The last stage of a shuttle's telescopic arm runs beside a tote, carries two swinging fingers and shields the arm from above.

In mm: along from its middle; height above the rails; "out" from the bay's middle.

- Tote side: 200 out, up to 12 off line.
- Slide block, face 218 out: M3 in fours, 20 x 25, about ±60, ±262, height 248; 4 mm dowels (±230, 260).
- Rack packings, top at height 327: M3 at 0, ±158, ±316, 249 out.
- Cable spring there: M3 at 85 and 93, 225.5 out.
- Finger blocks: M3 in fours, 15 x 30, about (±298, 211); motors: M3 at ±215, ±255, height 211.
- Blades, ±314 to ±320, swing from upright (top 309) to level, resting at 200.5.
- Wipers: M4 at (±338, 256).
- Room: 760 long, height 187 to 331, 263 out.
- Pull: 200 N. 600 yearly.

One bent sheet can be side wall, rack carrier and lid at once. I use 3 mm 5052-H32, which bends well; it is laser-cut, its edges brushed in the flat, then bent.

The upright face stands 215 mm out, 15 mm from a centred tote. At both ends the last 20 mm flare outward by 12°, which adds 4 mm of lead for a crooked tote. The flared ends stop at height 314, free of the flange, so the two bends do not meet.

The flange, at height 327 to 330, reaches 261 mm out. It covers the arm and holds the rack's five screws.

Two slits, 9 mm wide, let the 6 mm blades swing through. Their lower ends, at 200.5, are the stops for the level fingers.

The slide block is held in height by dowels in one reamed hole and one slot. The cable spring has two M3 threads in the flange; the other screws pass through clearance holes.

The model, in CadQuery:

```python
"""Outer plate. Its flange is the bare strip beside the tote, and covers the arm; both noses are flared."""

import math
import cadquery as cq

BOTH = (-1, 1)
FIT = 0.02  # play of a dowel across its slot
CLEAR = {3: 3.4, 4: 4.5, 5: 5.5, 6: 6.6, 8: 9.0}
DOWEL_D = 4
DOWEL_SLOT_W, DOWEL_SLOT_L = DOWEL_D + FIT, 6  # the second pin of a pair stands in a slot: it holds across, and is free by 1 either way along
HEIGHT = 330
ARM_L = 754
OUTER_Y, OUTER_T, OUTER_Z, STRIP_Y = 215, 3, 188, 261
FLARE_X, FLARE_ANGLE, FLARE_TOP, FLARE_RELIEF, STRIP_NOSE_Y = 356, 12, 314, 4, 223  # the noses lead past a tote that stands 19 aside
GAP = 16
MIDDLE_T = 8
MIDDLE_Y = OUTER_Y + OUTER_T + GAP
BLOCK_HOLES = (20, 25)
BLOCK_SCREW_X = (-262, -60, 60, 262)
OUTER_RAIL_Z = 248
BLOCK_DOWEL_X = (-230, 230)
BLOCK_DOWEL_OFF = 12
WIPER_AT = (338, 256)
RACK_SCREW_X, STRIP_SCREW_Y = (-316, -158, 0, 158, 316), 249
SHEAVE_R = 12.5
SPLITTER_AT = (76, 274)
LEAF_SCREWS = (9, 17)
LEAF_Y = MIDDLE_Y + MIDDLE_T / 2 - SHEAVE_R
FINGER_X = 314
FINGER_Y = 225.5
FINGER_Z = 211
FINGER_T = 6
FINGER_EDGES = (3.5, FINGER_Y - OUTER_Y)
SLIT_W, SLIT_Z = 9, (FINGER_Z - FINGER_EDGES[1], 314)  # level, the blade rests on the slit's end
PIVOT_L = 30
PIVOT_HOLES = (15, 30)
PIVOT_SCREW_X = 298
SHOULDER_L = 4
FINGER_TAIL_L = 12
FINGER_BUSH_RIM = 1
E_CLIP_AT = -SHOULDER_L - PIVOT_L - FINGER_BUSH_RIM
FINGER_PIN_END = E_CLIP_AT - FINGER_TAIL_L
FINGER_MOTOR_X = FINGER_X + FINGER_PIN_END - 2
FINGER_MOTOR_SCREWS = (-10, -50)


def grid(spans, centre=(0, 0)):
    return [(centre[0] + i * spans[0] / 2, centre[1] + j * spans[1] / 2) for i in BOTH for j in BOTH]


def block_holes(z):
    return [p for x in BLOCK_SCREW_X for p in grid(BLOCK_HOLES, (x, z))]


OUTER_BLOCK_DOWELS = [(x, OUTER_RAIL_Z + BLOCK_DOWEL_OFF) for x in BLOCK_DOWEL_X]
PIVOT_SCREWS = [p for s in BOTH for p in grid(PIVOT_HOLES, (s * PIVOT_SCREW_X, FINGER_Z))]
FINGER_MOTOR_HOLES = [(s * (FINGER_MOTOR_X + x), FINGER_Z) for s in BOTH for x in FINGER_MOTOR_SCREWS]
OUTER_SCREWS = block_holes(OUTER_RAIL_Z) + PIVOT_SCREWS + FINGER_MOTOR_HOLES
WIPER_SCREWS = [(s * WIPER_AT[0], WIPER_AT[1]) for s in BOTH]
LEAF_HOLES = [(SPLITTER_AT[0] + x, LEAF_Y) for x in LEAF_SCREWS]

y, z, nose = OUTER_Y + OUTER_T / 2, HEIGHT - OUTER_T / 2, ARM_L / 2 - 0.5
flare = (nose - FLARE_X) * math.tan(math.radians(FLARE_ANGLE))
inner_y = OUTER_Y + OUTER_T
bend_in, bend_out = OUTER_T, 2 * OUTER_T  # radii of the bends
bend_y, bend_z = OUTER_Y + bend_out, HEIGHT - bend_out

# the plate and its flange
half_length = FLARE_X - FLARE_RELIEF
sheet = (
    cq.Workplane("YZ", origin=(-half_length, 0, 0))
    .moveTo(OUTER_Y, OUTER_Z)
    .lineTo(OUTER_Y, bend_z)
    .tangentArcPoint((bend_y, HEIGHT), relative=False)
    .lineTo(STRIP_Y, HEIGHT)
    .lineTo(STRIP_Y, HEIGHT - OUTER_T)
    .lineTo(bend_y, HEIGHT - OUTER_T)
    .tangentArcPoint((inner_y, bend_z), relative=False)
    .lineTo(inner_y, OUTER_Z)
    .close()
    .extrude(2 * half_length)
)

# the flared noses
sin, cos = math.sin(math.radians(FLARE_ANGLE)), math.cos(math.radians(FLARE_ANGLE))
bend_x = FLARE_X - (bend_in + OUTER_T / 2) * math.tan(math.radians(FLARE_ANGLE / 2))
flares = (
    cq.Workplane("XY", origin=(0, 0, OUTER_Z))
    .moveTo(0, OUTER_Y)
    .lineTo(bend_x, OUTER_Y)
    .tangentArcPoint((bend_x + bend_out * sin, bend_y - bend_out * cos), relative=False)
    .lineTo(nose + OUTER_T / 2 * sin, y + flare - OUTER_T / 2 * cos)
    .lineTo(nose - OUTER_T / 2 * sin, y + flare + OUTER_T / 2 * cos)
    .lineTo(bend_x + bend_in * sin, bend_y - bend_in * cos)
    .tangentArcPoint((bend_x, inner_y), relative=False)
    .lineTo(0, inner_y)
    .close()
    .extrude(FLARE_TOP - OUTER_Z)
    .mirror("YZ", union=True)
)

strip = cq.Workplane("XY", origin=(0, (STRIP_NOSE_Y + STRIP_Y) / 2, z)).box(ARM_L, STRIP_Y - STRIP_NOSE_Y, OUTER_T)

slits = (
    cq.Workplane("XZ", origin=(0, inner_y, 0))
    .pushPoints([(s * (FINGER_X + FINGER_T / 2), sum(SLIT_Z) / 2) for s in BOTH])
    .rect(SLIT_W, SLIT_Z[1] - SLIT_Z[0])
    .extrude(OUTER_T)
    .edges("|Y")
    .fillet(1)
)

# a reamed hole takes the first dowel, and a slot the second
dowel_slot = (
    cq.Workplane("XZ", origin=(0, inner_y, 0))
    .pushPoints(OUTER_BLOCK_DOWELS[1:])
    .slot2D(DOWEL_SLOT_L, DOWEL_SLOT_W)
    .extrude(OUTER_T)
)

front = cq.Workplane("XZ")
top = cq.Workplane("XY", origin=(0, 0, HEIGHT))
result = (
    sheet.union(flares)
    .union(strip)
    .cut(slits)
    .cut(dowel_slot)
    .copyWorkplane(front)
    .pushPoints(OUTER_SCREWS)
    .hole(CLEAR[3])
    .copyWorkplane(front)
    .pushPoints(WIPER_SCREWS)
    .hole(CLEAR[4])
    .copyWorkplane(front)
    .pushPoints(OUTER_BLOCK_DOWELS[:1])
    .hole(DOWEL_D)
    .copyWorkplane(top)
    .pushPoints([(x, STRIP_SCREW_Y) for x in RACK_SCREW_X])
    .hole(CLEAR[3])
    .copyWorkplane(top)
    .pushPoints(LEAF_HOLES)
    .hole(3)
)
```
